The squeegee of a floor-drying robot has a curved top plate. Under its rear edge hangs a rubber blade. This part backs the blade and joins it to the plate.

- Datum: underside of the top plate, 62 mm above the floor.
- The plate's rear edge is an arc of 490 mm radius, 378 mm to each side of the middle.
- The blade is 4 mm thick and 60 mm high, and needs about 25 mm free above the floor to bend. It lies behind this part.
- A strap 1.5 mm thick clamps the blade with five M5 x 10 button-head screws, 20 mm below the datum, evenly spread. Heads are 2.8 mm high.
- Everything must stay under the plate.
- A floor edge may catch the blade with 700 N over 50 mm of length.
- Dirty water and detergent, always. 500 a year.

The blade takes the shape of whatever it is clamped to, so this is a strip rolled to an arc. It shares its centre with the plate's edge. Its outer face has a radius of 480 mm, 10 mm inside the edge. Blade, strap and screw heads need 8.3 mm of that.

The strip is 36 mm high, which leaves 26 mm of blade free. It spans 101° of arc. At 5 mm thick, a 700 N catch at its lower edge gives 700 × 36/208 = 121 MPa over 50 mm, which 304 stainless bears. It needs no coating that the water could lift.

The strip is cut flat, rolled, and tapped afterwards, so that rolling cannot distort the threads. After strap and blade, 4.5 mm of each screw remains for the 5 mm thread, and no tip stands into the water channel.

The part in CadQuery (millimetres):

```python
"""Rear seat: the strip that backs the blade. x points forward and z up from the floor, so the datum, the underside of the top plate, is at z = 62."""

import math
import cadquery as cq

BEAM_Z = 62
SEAT_T = 5
SEAT_Z = 26
BLADE_SCREW_Z = 42
REAR_ARC = (190, 475, 50.5)  # centre x, inner radius of the seat, half angle


def blade_angles(arc):
    return [180 + k * (arc[2] - 3) / 2 for k in range(-2, 3)]


def hoop(arc, r, t, z, bore):
    """A strip rolled to the inner radius r about the arc's centre, with the five screw holes."""
    x, _, half_angle = arc
    strip = (
        cq.Workplane("XZ")
        .moveTo(r, z[0])
        .lineTo(r + t, z[0])
        .lineTo(r + t, z[1])
        .lineTo(r, z[1])
        .close()
        .revolve(2 * half_angle, (0, 0), (0, 1))
        .rotate((0, 0, 0), (0, 0, 1), 180 - half_angle)
        .translate((x, 0, 0))
    )
    for angle in blade_angles(arc):
        out = cq.Vector(math.cos(math.radians(angle)), math.sin(math.radians(angle)), 0)
        start = cq.Vector(x, 0, BLADE_SCREW_Z) + out * (r - 1)
        screw = cq.Workplane(cq.Plane(start, (0, 0, 1), out)).circle(bore / 2).extrude(t + 2)
        strip = strip.cut(screw)
    return strip


result = hoop(REAR_ARC, REAR_ARC[1], SEAT_T, (SEAT_Z, BEAM_Z), 5)
```
